We need a spacer between the two side plates of a floor jack, near the top edge above the castors. The castors stand outboard, so under load they lean the plates inward and squeeze this piece with up to 3.4 kN.

The plates are 4.5 mm thick with their inner faces 80 mm apart, and each has a 5.2 mm hole for it. Other shafts already clamp the plates together. A sheet cover lies flat on their outer faces, so nothing may stand proud there.

The piece also anchors two return springs, 33.2 mm either side of the middle. Their hooks are 1.6 mm wire and pull sideways with up to about 100 N each; they must not wander along it. Quantity: 100,000 a year, for damp garages.

This is a short column with two spring anchors. I make it from 8 mm C10C wire, which is cold-headed to form the ends. A heading die couldn't release the two grooves, so they are rolled in afterwards, as a thread is, and then the strut is zinc plated. This wastes almost no metal.

Shoulders 79.8 mm apart meet the plates, with 0.1 mm to spare at each end so that the strut doesn't hold the frame open. Ends of 4.9 mm enter the holes and stop 0.6 mm short of the outer faces, clear of the cover. The plates trap the strut, so it needs no nut or weld.

A groove 2 mm wide and 0.8 mm deep at each spring keeps the hook in place. The groove is the thinnest part of the shank, at 6.4 mm: 3,400 / 32 mm² = 106 MPa. Each shoulder bears on about 29 mm² of plate, at 117 MPa. Soft steel is enough for both.

CAD program (CadQuery, mm):

```python
"""Strut."""

import cadquery as cq

SNUG = 0.1
HALF, PLATE_T = 40, 4.5  # half the room between the side plates
OUTSIDE = HALF + PLATE_T
STRUT_D = 8
STRUT_PIN = 5
SPRING_Y = 33.2


def turned(*profile):
    """A round piece about z, from (radius, z) corners."""
    return cq.Workplane("XZ").polyline(profile).close().revolve(360, (0, 0, 0), (0, 1, 0))


SHAFT_END = OUTSIDE - 0.6


def hook_groove(z):
    return [(STRUT_D / 2, z - 1), (0.4 * STRUT_D, z - 1), (0.4 * STRUT_D, z + 1), (STRUT_D / 2, z + 1)]


STRUT_END = [
    *hook_groove(SPRING_Y),
    (STRUT_D / 2, HALF - SNUG),
    ((STRUT_PIN - SNUG) / 2, HALF - SNUG),
    ((STRUT_PIN - SNUG) / 2, SHAFT_END),
    (0, SHAFT_END),
]
STRUT_PROFILE = [(r, -z) for r, z in STRUT_END[::-1]] + STRUT_END

result = turned(*STRUT_PROFILE)
```
